A drone's port wing is foam and ends at a flat, removable tip fin 1 mm thick, and this part gives the fin's two M3 screws a hold there. With the tip's leading edge as datum, the screws are 20 and 98 mm aft and 1.7 mm up; the wing section is 151 mm long, about 13.5 mm deep at the front screw and 10 mm at the rear one, and the elevon's bay begins 114.5 mm aft and must stay clear. Gusts push the fin sideways with up to 5 N, about 45 mm above the screws. Every gram counts so far from the centre, and 200 are needed a year for outdoor use.

The fin's side load makes 0.23 N m, which the section's small depth turns into roughly 20 N of pull on each screw. Foam can't hold that, and fins get knocked off and changed, so each screw has a brass insert. The inserts are 4 mm long, and the rib is 5 mm thick to hold them.

Between the screws the material does little. A pocket 70 mm long and 4.2 mm deep leaves a 0.8 mm floor for gluing to the foam and a 1.5 mm rim above and below for the fin to bear on. It stops 4 mm short of each screw's axis, so 2 mm of wall stays round the holes. The fin covers it, but for a slot in the fin 2.4 mm wide and 10 mm long, where a little rain can get in.

The outline follows the wing and ends at the elevon's bay. It is ASA, printed on its inner face, with pocket and holes open upward.

The part in build123d (millimetres):

```python
"""Left tip rib.

X is to starboard, Y forward, Z up. The origin is the leading edge of the wing root, on the aircraft's centre line; the tip's leading edge lies at (-614, -261, 2).
"""

from functools import cache
from build123d import *

SIDES = (1, -1)  # here up and down
FAR = 100
RIB_T = 0.5
FLANK_X = 120
EDGE = 1.6  # half the trailing edge, the least that foam fills
ROOT_REFLEX, TIP_REFLEX = 2, 3  # how far the trailing edge is swept up over the leading edge
ROOT_X, TIP_X = FLANK_X + RIB_T, 614
ROOT_CHORD, TIP_CHORD, TIP_NOSE_Y, TIP_RISE = 361, 151, -261, 2
FOIL_STATIONS, STRAIGHT_RUN = (0, 0.14, 0.38, 0.6, 0.8), 52  # the stations divide the curved part
FOIL = {1: ((0.034, 0.059, 0.086, 0.045), 0.04), -1: ((0.031, 0.038, 0.062, 0.03), 0.085)}  # a reflexed section: heights in chords, and the slope of the straight run
TIP_RIB_T, TIP_RIB_RIM, TIP_RIB_FLOOR, TIP_RIB_BOSS = 5, 1.5, 0.8, 8
ELEVON_X = 329
ELEVON_CHORD = 36
HINGE_GAP = 0.5
FIN_SCREWS = [(-281, 3.7), (-359, 3.7)]


def outline(points, radius=0):
    clockwise = sum((b[0] - a[0]) * (b[1] + a[1]) for a, b in zip(points, [*points[1:], points[0]])) > 0
    with BuildSketch() as sketch:
        Polygon(*(points[::-1] if clockwise else points), align=None)
        if radius:
            fillet(sketch.vertices(), radius)
    return sketch.face()


def prism(face, low, high, taper=0):
    with BuildPart() as part:
        extrude(Pos(0, 0, low) * face, high - low, dir=(0, 0, 1), taper=taper)
    return part.part


def flank(side, x, y, z):
    """A plane across the span, facing outboard, with its Y up."""
    return Plane((side * x, y, z), x_dir=(0, side, 0), z_dir=(side, 0, 0))


def chord_line(x):
    """Leading edge y, trailing edge y and their heights at a place along the span."""
    f = (x - ROOT_X) / (TIP_X - ROOT_X)
    nose, rise = TIP_NOSE_Y * f, TIP_RISE * f
    return nose, nose - ROOT_CHORD - (TIP_CHORD - ROOT_CHORD) * f, rise, rise + ROOT_REFLEX + (TIP_REFLEX - ROOT_REFLEX) * f


def straight_run(x, y, way=1):
    """The point on the flat rear part of the upper (way 1) or lower surface."""
    _, tail, _, tail_z = chord_line(x)
    return Vector(x, y, tail_z + way * (EDGE + FOIL[way][1] * (y - tail)))


def nose_curve(x, way):
    nose, tail, nose_z, tail_z = chord_line(x)
    chord = nose - tail
    back = lambda f: nose - (chord - STRAIGHT_RUN) * f
    curved = [(x, back(f), nose_z + (tail_z - nose_z) * f + way * chord * h) for f, h in zip(FOIL_STATIONS, FOIL[way][0])]
    return Edge.make_bezier((x, nose, nose_z), *curved, *[straight_run(x, back(f), way) for f in (FOIL_STATIONS[-1], 1)])


def foil(x):
    upper, lower, tail = nose_curve(x, 1), nose_curve(x, -1), chord_line(x)[1]
    rear = [upper @ 1, straight_run(x, tail, 1), straight_run(x, tail, -1), lower @ 1]
    return Wire([upper, *[Edge.make_line(a, b) for a, b in zip(rear, rear[1:])], lower])


@cache
def wing_skin(inner=ROOT_X + RIB_T, outer=TIP_X - TIP_RIB_T):
    return Solid.make_loft([foil(inner), foil(outer)], ruled=True)


def hinge_point(x):
    return straight_run(x, chord_line(x)[1] + ELEVON_CHORD)


def elevon_bay():
    at = lambda x: (x, hinge_point(x).Y + HINGE_GAP)
    return prism(outline([at(ELEVON_X - 1), at(TIP_X + 5), (TIP_X + 5, -450), (ELEVON_X - 1, -450)]), -20, 30)


def foil_face(x):
    return Face(flank(1, x, 0, 0).to_local_coords(foil(x)))


@cache
def make_right_tip_rib():
    front, rear = [y for y, _ in FIN_SCREWS]
    with BuildPart() as part:
        add(wing_skin(TIP_X - TIP_RIB_T, TIP_X))
        add(elevon_bay(), mode=Mode.SUBTRACT)
        with BuildSketch(flank(1, TIP_X, 0, 0)):
            with Locations(((front + rear) / 2, 0)):
                Rectangle(front - rear - TIP_RIB_BOSS, FAR)
            for way in SIDES:
                add(Pos(0, way * TIP_RIB_RIM) * foil_face(TIP_X), mode=Mode.INTERSECT)
        extrude(amount=TIP_RIB_FLOOR - TIP_RIB_T, dir=(1, 0, 0), mode=Mode.SUBTRACT)  # the fin covers this pocket, but for the fin's slot
        with Locations(*[flank(1, TIP_X, y, z).location for y, z in FIN_SCREWS]):
            Hole(2, TIP_RIB_T + 1)
    return part.part


piece = make_right_tip_rib()
about = Plane.YZ

with BuildPart() as part:
    add(piece)
    mirror(about=about, mode=Mode.REPLACE)

result = part.part
```
